The back of a 12 mm toothed belt runs over this roller, which presses it with about 24 N and turns at up to some 11,000 rpm. Measured from the housing's floor, the belt lies at 1.4 to 13.4 mm, and two bearings of 14 x 4 mm lie at 4 to 8 mm and 9.8 to 13.8 mm, their inner rings held 1.8 mm apart by a 10 mm spacer; a fixed washer of 10 mm fills the space from the floor to the first bearing, and a fixed head begins 14.1 mm up. Walls leave 8.5 mm round the roller's axis, the bearings must not walk out when the drive warms up, and 300 are made a year.

The outer rings turn with the roller, so they need a tight fit: both seats are N7, nominally 13.985 mm. As warmth could ease that fit, a rib of 12.6 mm bore stands between the outer rings and holds the roller both ways.

The rib is 1.6 mm wide, 0.2 mm less than the spacer. The inner rings therefore meet the spacer first, and clamping them doesn't load the balls.

At 16 mm outside, a 1 mm wall is left over the bearings and 0.5 mm to the housing. The length of 12.8 mm covers the belt with 0.4 mm to spare at each end. The roller runs past the lower bearing by 3 mm, round the fixed washer, and stays 1 mm off the floor.

It is 303 stainless, turned with outside, rib and both seats in one chucking, the far seat behind the rib. That keeps the bearings in line.

The part in build123d (millimetres):

```python
"""Idler roller. Its rib holds it on the bearings both ways. The outer one stops on the rib; the inner one is pressed by both its rings until it meets the spacer.
z = 0 is the roller's end next to the housing's floor, 1 mm above that floor; z runs away from it."""

import math
from build123d import *

TAIL_BEARING_D = 14
TAIL_BEARING_W = 4
IDLER_D = 16
IDLER_L = 12.8
IDLER_SEAT = TAIL_BEARING_D - 0.015
RIB_BORE, RIB_PLAY = 12.6, 0.2  # the roller's rib lies between the outer rings, and is so much narrower than the spacer
IDLER_WASHER_T = 4
IDLER_GAP = 1
IDLER_INSET = IDLER_WASHER_T - IDLER_GAP
IDLER_SPACER = IDLER_L - IDLER_INSET - 2 * TAIL_BEARING_W


def broken(corners):
    """Points (r, z) of a half section; a third number chamfers that corner."""
    points = []
    for before, corner, after in zip(corners[-1:] + corners[:-1], corners, corners[1:] + corners[:1]):
        here = corner[:2]
        if len(corner) == 2:
            points.append(here)
            continue
        for other in (before[:2], after[:2]):
            share = corner[2] / math.dist(here, other)
            points.append(tuple(a + (b - a) * share for a, b in zip(here, other)))
    return points


def half_section(corners):
    with BuildSketch(Plane.XZ) as section:
        Polygon(*broken(corners), align=None)
    return section.sketch


def ring_section(inner, outer, length, edge=0.2):
    return [(inner / 2, 0, edge), (outer / 2, 0, edge), (outer / 2, length, edge), (inner / 2, length, edge)]


RIB_TOP = IDLER_L - TAIL_BEARING_W
RIB_FOOT = RIB_TOP - IDLER_SPACER + RIB_PLAY
ROLLER_SECTION = [
    *ring_section(IDLER_SEAT, IDLER_D, IDLER_L), (IDLER_SEAT / 2, RIB_TOP), (RIB_BORE / 2, RIB_TOP), (RIB_BORE / 2, RIB_FOOT), (IDLER_SEAT / 2, RIB_FOOT)]

with BuildPart() as roller:
    revolve(half_section(ROLLER_SECTION), Axis.Z)

result = roller.part
```
